First wheel after the motor in a micro servo. It must never bind, because the motor has only 1.3 mN m to give. Heights are from the fixed boss under the gear; mm.

- Motor pinion: 9 teeth, module 0.2, 20 degrees, shifted outward 0.45 module, tip 2.34, root 1.42, teeth thinned by 0.02, from -0.4 to 1.4.
- Centres 5.6, give or take 0.05. Ratio 5.2:1, up to 6,200 rpm, 6 mN m at stall.
- Turns with a brass pinion of 10 teeth, module 0.25, 20 degrees, shifted outward 0.45 module, teeth thinned by 0.02, turned down to 2.7 diameter at the seat, root 2.1. The seat runs from 0.2 to a shoulder at 1.0. Its thin-walled running bore must stay open.
- Another wheel passes above at 1.5. The round room is 10.3 in diameter.
- Shop hobs start at module 0.3; 1,000,000 wheels a year.

Free running matters more than strength here: 6 mN m on a 4.7 mm pitch radius is only 1.3 N. A face of 0.8 mm is plenty and leaves 0.5 mm under the next wheel.

The wheel has 47 teeth of module 0.2, too fine to hob here, so it is metal injection moulded in 420 stainless together with its toothed bore.

Axes 0.05 mm too close use up 2 x 0.05 x tan 20 = 0.036 mm of backlash. If I only mirrored the pinion's shift there would be 0.04 mm, next to nothing in hand. I shift the teeth inward by 0.6 module instead of 0.45, which brings the backlash to 0.06 mm. The tips stay at 9.64 mm, so they clear the pinion's root by 0.07 mm.

The bore presses on the flanks of the brass teeth and clears their tops and roots, so it does not squeeze the running bore.

CAD program (CadQuery, mm):

```python
"""Wheel A. Its underside is z = 0, which lies 0.2 above the fixed boss.

The levels in GEAR_A are pinion bottom, wheel bottom, wheel top and pinion top, from the case bottom; the boss ends at 16.5 there.
"""

import math
import cadquery as cq

STAGE_1 = (0.2, 9, 47, 2.34, 9.64)
STAGE_2 = (0.25, 10, 38, 3.19, 9.8)
PRESSURE_ANGLE, SHIFT, BACKLASH, ROOT_FILLET = 20, 0.45, 0.02, 0.35  # pinions are shifted outward, wheels inward; shift and fillet in modules
MOTOR_EASE = 0.15  # in modules: the motor's pinion has deeper roots and wheel A is shifted further in, so that their mesh never binds
SPIGOT_PRESS = 0.03
GEAR_A = dict(wheel=STAGE_1, pinion=STAGE_2, levels=(16.6, 16.7, 17.5, 19.5), spigot=2.7)
SPIGOT_GAP = 0.03


def polar(radius, angle):
    return radius * math.cos(angle), radius * math.sin(angle)


def root_d(module, teeth, shift):
    return module * (teeth - 2.5 + 2 * shift)


def half_tooth(radius, module, teeth, shift):
    """Half the angle that an involute tooth takes up at a radius; the flank is radial under the base circle."""
    alpha, pitch_r = math.radians(PRESSURE_ANGLE), module * teeth / 2
    roll = math.acos(min(1, pitch_r * math.cos(alpha) / radius))
    thickness = module * (math.pi / 2 + 2 * shift * math.tan(alpha)) - BACKLASH
    return thickness / (2 * pitch_r) + math.tan(alpha) - alpha - math.tan(roll) + roll


def tooth_gaps(module, teeth, shift, tip_d, face):
    """All tooth gaps of a gear, open to the outside and filleted at the root, with a tooth on +X."""
    root, rim, blend = root_d(module, teeth, shift) / 2, tip_d / 2 + module / 20, ROOT_FILLET * module
    foot = module * teeth / 2 * math.cos(math.radians(PRESSURE_ANGLE))

    def gap(r):
        return polar(r, math.pi / teeth - half_tooth(r, module, teeth, shift))

    def flank(k):
        return gap(foot + k * (rim - foot))

    floor = gap(root + blend)[1] - blend
    one = (
        cq.Workplane("XY")
        .moveTo(root, 0)
        .lineTo(root, floor)
        .tangentArcPoint(gap(root + blend), relative=False)
        .lineTo(*gap(foot))
        .threePointArc(flank(0.1), flank(0.3))
        .threePointArc(flank(0.6), flank(1))
        .lineTo(rim + module, 0)
        .mirrorX()
        .extrude(face)
        .val()
    )
    return (
        cq.Workplane("XY")
        .polarArray(0, 180 / teeth, 360, teeth)
        .eachpoint(lambda loc: one.moved(loc))
    )


def spigot_outline(gear):
    """Corners of the toothed bore that grips the flanks of a pinion's spigot."""
    module, teeth = gear["pinion"][:2]
    inner, outer = root_d(module, teeth, SHIFT) / 2 + ROOT_FILLET * module + SPIGOT_GAP, gear["spigot"] / 2 + SPIGOT_GAP
    radii = [inner + (outer - inner) * k / 3 for k in range(4)]
    flank = [(r, half_tooth(r, module, teeth, SHIFT) - SPIGOT_PRESS / 2 / r) for r in radii]
    tooth = [(r, -a) for r, a in flank] + flank[::-1]
    return [polar(r, a + 2 * math.pi * k / teeth) for k in range(teeth) for r, a in tooth]


gear = GEAR_A
ease = MOTOR_EASE

module, _, teeth, _, tip = gear["wheel"]
face = gear["levels"][2] - gear["levels"][1]
spigot_bore = cq.Workplane("XY").polyline(spigot_outline(gear)).close().extrude(face)

result = (
    cq.Workplane("XY")
    .circle(tip / 2)
    .extrude(face)
    .cut(tooth_gaps(module, teeth, -SHIFT - ease, tip, face))
    .cut(spigot_bore)
)
```
